- Rear body and grip of a 400 V industrial plug, enclosing its wiring. 200,000 a year. Our moulds take three slides.
- Datum: joint with the front housing, cable end negative.
- Front housing: 46.6 mm spigot with two lugs, 50 mm across, from −2.8 to −5.1, one 116° long about 12 o'clock, one 47° near 6. Push on, turn 90°; one way only.
- O-ring on the spigot at −8.5: 2 mm cord on a 42.6 mm floor.
- Latch: a hairpin leaf spring 4.5 mm wide, at 28.4 mm below the axis, acts forward across the joint on the front housing's tab, which is 20 mm wide and reaches 33 mm from the axis. A screwdriver from below presses the leaf back.
- Socket lid: drops behind a lug on top, tip 34 mm from the axis, its back edge there at −43.6.
- Cable seal: 28.8 mm rim, seated at −63. Behind it a claw ring, 29.4 mm, with two keys and two barbs.
- Gland nut: 36 x 2 thread, 11 mm travel, must stay captive by its two catches, 37 mm across.
- Loads: 150 N pull by hand, 80 N from the cable.

Live wiring inside calls for flame-retardant PA6, and the shape for injection moulding.

Two ledges, about 14 mm wide and 2.7 mm thick, hold the lugs on about 40 mm²: 3.8 MPa of contact pressure at 150 N. Bending governs: the lower ledge bridges the latch's pocket as a bar 15 mm long, only 1.75 mm high at one end, and half the pull puts 75 × 15 / 12 = 94 N·mm on 2.1 mm³ there, about 44 MPa. Moist PA6 yields near 45 MPa, so the ledge holds with almost nothing to spare; pull moist handles from the first shots to 150 N before the series starts. A coding rib leaves only one gap that passes the long lug. Behind the ledges a lead-in brings the bore to 46 mm, which squeezes the O-ring by 15%.

The lid's lug leans back toward its tip, so the lid can't ride up it, and a gusset 2 mm thick backs it from the front. Raised pads and ribs on both sides give grip.

Under the front, a block holds the latch's pocket, with a nib on a springy bar to keep the spring in. One slide from below forms the block's slots and both lug tracks together: its blade passes through the front core to the upper track. The pin that forms the latch's pocket crosses this blade, so the front slide draws the pin first, by 6 mm, then waits until the blade is out before it draws the core. Beside the pin the blade is only 1.8 mm wide, which is its weak spot. This keeps the mould to three slides, counting the core at each end; the slots also drain the pocket.

The tail has the thread outside, and keyways and two barb windows inside. A 38 mm collar ahead of the thread stops the nut's catches.

The model, in CadQuery:

```python
"""Handle."""

import math

import cadquery as cq

PLAY, DRAFT = 0.2, 0.6
BODY_R = 27.5
TAB_R, TAB_WIDTH = 33, 20
TURN, ENTRY_PLAY, RUNNING_PLAY = 90, 2, 0.25
SPIGOT_R = 23.3
SEAL_BORE_R = 23
SEAL_BORE_FROM = -7
LUG_R = 25
LUG_FROM = -2.8
LUG_TO = -5.1
MOUTH_R, TRACK_R, TRACK_FROM, TRACK_TO = SPIGOT_R + RUNNING_PLAY, LUG_R + RUNNING_PLAY, LUG_FROM + 0.1, LUG_TO - PLAY
TRACK_WIDTH, LEDGE_ANGLE = 15, 17  # a ledge reaches so far to each side of 12 h and of 6 h
LONG_LUG, SHORT_LUG = (-58, 58), (-30, LEDGE_ANGLE)  # from 12 h and from 6 h
CODE_RIB = (180 + SHORT_LUG[1] + TURN + ENTRY_PLAY, 360 + LONG_LUG[0] - 1)  # it leaves only one gap that passes the long lug
GAPS = ((LEDGE_ANGLE, 180 - LEDGE_ANGLE), (180 + LEDGE_ANGLE, CODE_RIB[0]), (CODE_RIB[1], 360 - LEDGE_ANGLE))
FLANK = [(0, 27.2), (-10, 26.4), (-21, 24.6), (-30, 22.6), (-42, 19.8), (-50, 18.2), (-58, 17.6), (-64, 17.6), (-69.3, 17.6)]
ROOM = [(-20, SEAL_BORE_R - 0.15), (-30, 20.5), (-42, 17.6), (-50, 16), (-57, 15.2), (-61, 14.9)]
SADDLE = [(0, BODY_R, 0), (-10, 26.9, 0.1), (-21, 25.5, 0.9), (-30, 23.5, 0.9),
          (-42, 20.6, 0.4), (-50, 18.9, 0.1), (-58, 18.3, 0)]  # x, radius, lift
PAD_END, PAD_LOW = -56.6, -9.8
SADDLE_SIDE = [(1, 30), (1, 4), (-1.5, 4), (-3.5, -8, 10), (-36, PAD_LOW, 60), (PAD_END, PAD_LOW, 3), (PAD_END, 4, 6), (-44, 30)]
SCOOP_SIDE = [(-60, 7.4), (-22, 11, 4), (-17, 31), (-60, 31)]
SCOOP_CONE = [(-47, 0), (-17.5, 30), (-61, 30), (-61, 0)]
SPINE, SPINE_ARC = [(0, 26), (0, BODY_R + 0.2), (-20, 26.7), (-21, 25.5)], 15
RIBS, RIB_R = [(-46, 19.2, 36), (-38, 21.1, 46), (-30, 23, 44)], 1.1  # x, radius, arc; the far side is alike
HOOK_R, HOOK_ROOT, HOOK_WIDTH, GUSSET_WIDTH = 34, 18.5, 5.4, 2
HOOK = [(-41.2, HOOK_ROOT), (-43.6, HOOK_R), (-41.2, HOOK_R), (-38.4, HOOK_ROOT)]
GUSSET = [[(-41.6, HOOK_R - 0.7), (-35.6, 27.9), (-26, 22.8)], (-40, HOOK_ROOT)]
BLOCK_LENGTH, MARK_X, MARK_LENGTH, MARK_ANGLE = 10, -5.1, 8.6, 30
COLLAR_X, COLLAR_R = FLANK[-1][0], 19
THREAD_D = 36
THREAD_FROM = -71
TAIL = -88
THREAD_LEAD = 0.8
SHOULDER_X, SHOULDER_R, SEAT_R, TAIL_BORE_R = -63, 11.5, 14.1, 14.9
CATCH_R = 18.5
CATCH_BACK = 0.6
RING_FROM = -66
CLAW_ROOT = -74
RING_KEY, RING_KEY_R, BARB_WIDTH, BARB_LENGTH, BARB_R = 3, 15.7, 6, 2.2, 15.4
LEAF_Z, POCKET_WIDTH, POCKET_HEIGHT, POCKET_DEPTH = -28.4, 16, 4.9, 8.2
LEAF_T = 0.8
LEAF_WIDTH = 4.5
LEAF_BEND = 3.2
LEAF_FOOT = 9.4
BEND_Y = POCKET_WIDTH / 2 - 0.1 - LEAF_T - LEAF_BEND
LEAF_STOP, NIB_WIDTH, NIB_X, NIB_Z = 1.2, 4, -POCKET_DEPTH + LEAF_T + 0.3, LEAF_Z - LEAF_WIDTH / 2 + 0.5
BLADE_WIDTH = 6


def outline(*runs):
    """A closed wire on XZ through corners (u, v); a list among them is a smooth curve."""
    paths = [run if isinstance(run, list) else [run] for run in runs]
    wire = cq.Workplane("XZ").moveTo(*paths[0][0])
    for i, path in enumerate(paths):
        if i > 0:
            wire = wire.lineTo(*path[0])
        if len(path) > 1:
            wire = wire.spline(path[1:], includeCurrent=True)
    return wire.close()


def plate(width, *runs):
    """An outline extruded to both sides of XZ."""
    return outline(*runs).extrude(width).translate((0, width / 2, 0))


def rounded_plate(width, corners):
    """A plate through corners (u, v) or (u, v, fillet)."""
    points = [corner[:2] for corner in corners]
    face = cq.Sketch().polygon(points + points[:1])
    for u, v, radius in (corner for corner in corners if len(corner) == 3):
        face = face.reset().vertices(cq.selectors.NearestToPointSelector((u, v, 0))).fillet(radius)
    return cq.Workplane("XZ").placeSketch(face.reset()).extrude(width).translate((0, width / 2, 0))


def turned(*runs, start=0, arc=360):
    """An outline revolved about the X axis, from an angle that counts from 12 h."""
    return outline(*runs).revolve(arc, (0, 0, 0), (1, 0, 0)).rotate((0, 0, 0), (1, 0, 0), start)


def drafted_slot(origin, height, width, depth, draft):
    """A rectangular room that runs along -X and narrows with the draft."""
    narrowing = 2 * depth * math.tan(math.radians(draft))
    return (
        cq.Workplane("ZY", origin=origin)
        .rect(height, width)
        .workplane(offset=depth)
        .rect(height - narrowing, width - narrowing)
        .loft(ruled=True)
    )


def tab_block():
    """The block under the handle's front, with the outline of the front housing's tab."""
    half = TAB_WIDTH / 2
    return (
        cq.Workplane("YZ")
        .polyline([(-half - 0.4, -22), (-half + 0.3, -TAB_R - 1), (half - 0.3, -TAB_R - 1), (half + 0.4, -22)])
        .close()
        .extrude(-BLOCK_LENGTH)
        .intersect(cq.Workplane("YZ").circle(TAB_R).extrude(-BLOCK_LENGTH))
        .edges("|X").edges("<Z").fillet(1)
        .cut(cq.Workplane("YZ").circle(MOUTH_R + 1).extrude(-BLOCK_LENGTH))
    )


def leaf_pocket():
    """A step at one end locates the leaf's foot and stops its arm; the lower lip is cut back for the screwdriver."""
    deep = POCKET_WIDTH / 2 - BEND_Y + LEAF_FOOT + PLAY
    room = cq.Workplane("XY").box(0.6, 2 * BLADE_WIDTH, POCKET_HEIGHT).translate((-0.3, 0, LEAF_Z - POCKET_HEIGHT / 2))
    for width, depth in ((POCKET_WIDTH, LEAF_STOP), (deep, POCKET_DEPTH)):
        room = room.union(drafted_slot((0, (POCKET_WIDTH - width) / 2, LEAF_Z), POCKET_HEIGHT, width, depth, DRAFT))
    return room


def saddle():
    """The raised collar over the handle's front, which runs back into a grip pad on each side."""
    scoop = rounded_plate(2 * TAB_R, SCOOP_SIDE).intersect(turned(*SCOOP_CONE, start=180))
    sections = [
        cq.Workplane(cq.Plane((x, 0, lift), (0, 0, -1), (1, 0, 0))).circle(radius).val()
        for x, radius, lift in SADDLE
    ]
    skin = cq.Workplane(obj=cq.Solid.makeLoft(sections))
    return skin.intersect(rounded_plate(2 * TAB_R, SADDLE_SIDE)).cut(scoop)


def grip_rib(x, radius, arc):
    return (
        cq.Workplane(cq.Plane((x, 0, radius), (0, 0, -1), (0, -1, 0)))
        .circle(RIB_R)
        .revolve(arc, (radius, 0, 0), (radius, 1, 0))
        .faces("%PLANE").edges().fillet(0.9)
        .rotate((0, 0, 0), (1, 0, 0), -arc / 2)
    )


def hook():
    """The blade that the socket's lid holds."""
    half = HOOK_WIDTH / 2
    middle = outline(*HOOK).val()
    side = middle.offset2D(-half * math.tan(math.radians(1)), "intersection")[0].moved(cq.Location((0, -half, 0)))
    return (
        cq.Workplane(obj=cq.Solid.makeLoft([middle, side], True))
        .edges()
        .filter(lambda edge: edge.Center().z > HOOK_ROOT + 1 and abs(edge.Center().y) > 1)
        .fillet(0.6)
        .mirror("XZ", union=True)
    )


def index_mark():
    angle = math.radians(MARK_ANGLE)
    return (
        cq.Workplane("XY")
        .box(MARK_LENGTH, 2, 2)
        .edges().fillet(0.5)
        .rotate((0, 0, 0), (0, 0, 1), -1.3)
        .rotate((0, 0, 0), (0, 1, 0), -2.2)
        .translate((MARK_X, -(BODY_R - 1) * math.sin(angle), (BODY_R - 1) * math.cos(angle)))
    )


def tracks():
    length = TRACK_FROM - TRACK_TO
    slot_length = NIB_X + POCKET_DEPTH
    slot = (
        cq.Workplane("XY")
        .box(slot_length, TRACK_WIDTH, TAB_R)
        .translate((NIB_X - slot_length / 2, 0, NIB_Z - TAB_R / 2))
    )
    return (
        cq.Workplane("YZ", origin=(TRACK_TO, 0, 0)).circle(TRACK_R).extrude(length)
        .intersect(cq.Workplane("YZ", origin=(TRACK_TO, 0, 0)).rect(TRACK_WIDTH, 2 * BODY_R).extrude(length))
        .union(cq.Workplane("YZ", origin=(TRACK_TO, 0, -TAB_R)).rect(TRACK_WIDTH, 2 * TAB_R).extrude(length))
        .union(slot)
    )


def tail_bore():
    """The claw ring's bore, with two keyways."""
    keyways = drafted_slot((RING_FROM, 0, 0), 2 * RING_KEY_R + PLAY, RING_KEY + PLAY, RING_FROM - TAIL, -DRAFT)
    return turned(
        (RING_FROM, 0), (RING_FROM, TAIL_BORE_R - 0.1), (TAIL + 1, TAIL_BORE_R + 0.1), (TAIL, BARB_R), (TAIL, 0)
    ).union(keyways)


collar = [(COLLAR_X, CATCH_R), (COLLAR_X - CATCH_BACK * (COLLAR_R - CATCH_R), COLLAR_R), (THREAD_FROM + 1, COLLAR_R)]
handle = turned((0, 0), FLANK, *collar, (THREAD_FROM, THREAD_D / 2), (TAIL + THREAD_LEAD, THREAD_D / 2),
                (TAIL, THREAD_D / 2 - THREAD_LEAD), (TAIL, 0), start=180)
# The hook's root, where it meets the flank
handle = (
    handle.union(hook())
    .edges(cq.selectors.BoxSelector((-45, -HOOK_WIDTH, HOOK_ROOT), (-35, HOOK_WIDTH, HOOK_ROOT + 4)))
    .fillet(0.8)
)
handle = handle.union(saddle())
for rib in RIBS:
    for side in (90, -90):
        handle = handle.union(grip_rib(*rib).rotate((0, 0, 0), (1, 0, 0), side))
handle = handle.union(plate(GUSSET_WIDTH, *GUSSET))
# Spine and index mark on the collar
handle = handle.union(turned(*SPINE, start=-SPINE_ARC / 2, arc=SPINE_ARC))
handle = handle.union(index_mark())
handle = handle.union(tab_block())
# Mouth, the O-ring's lead-in and bore, wiring room and seal seat; gaps for the lugs
handle = handle.cut(
    turned((0, 0), (0, MOUTH_R + 0.4), (-0.7, MOUTH_R + 0.05), (TRACK_TO - 0.1, MOUTH_R), (SEAL_BORE_FROM, SEAL_BORE_R + 0.02),
           ROOM, (ROOM[-1][0], SHOULDER_R), (SHOULDER_X, SHOULDER_R), (SHOULDER_X, SEAT_R), (RING_FROM, SEAT_R + 0.05),
           (RING_FROM, 0))
)
gap = [(0, SPIGOT_R), (0, TRACK_R + 0.1), (TRACK_TO, TRACK_R + 0.05), (TRACK_TO, SPIGOT_R)]
for start, end in GAPS:
    handle = handle.cut(turned(*gap, start=start, arc=end - start))
# The claw ring's barbs snap into two windows, outside the seal
handle = handle.cut(tail_bore())
handle = handle.cut(
    cq.Workplane("XY")
    .box(BARB_LENGTH + 2 * PLAY, 2 * BODY_R, BARB_WIDTH + 3 * PLAY, centered=(False, True, True))
    .translate((CLAW_ROOT - 0.1, 0, 0))
)
# The leaf's pocket; a nib on the springy bar between the block's two slots snaps over the leaf's foot
handle = handle.cut(leaf_pocket())
sill = LEAF_Z - POCKET_HEIGHT / 2
handle = handle.union(plate(NIB_WIDTH, (NIB_X, sill), (NIB_X, NIB_Z), (NIB_X + 0.3, NIB_Z), (TRACK_TO, sill)))
handle = handle.cut(tracks())

result = handle
```
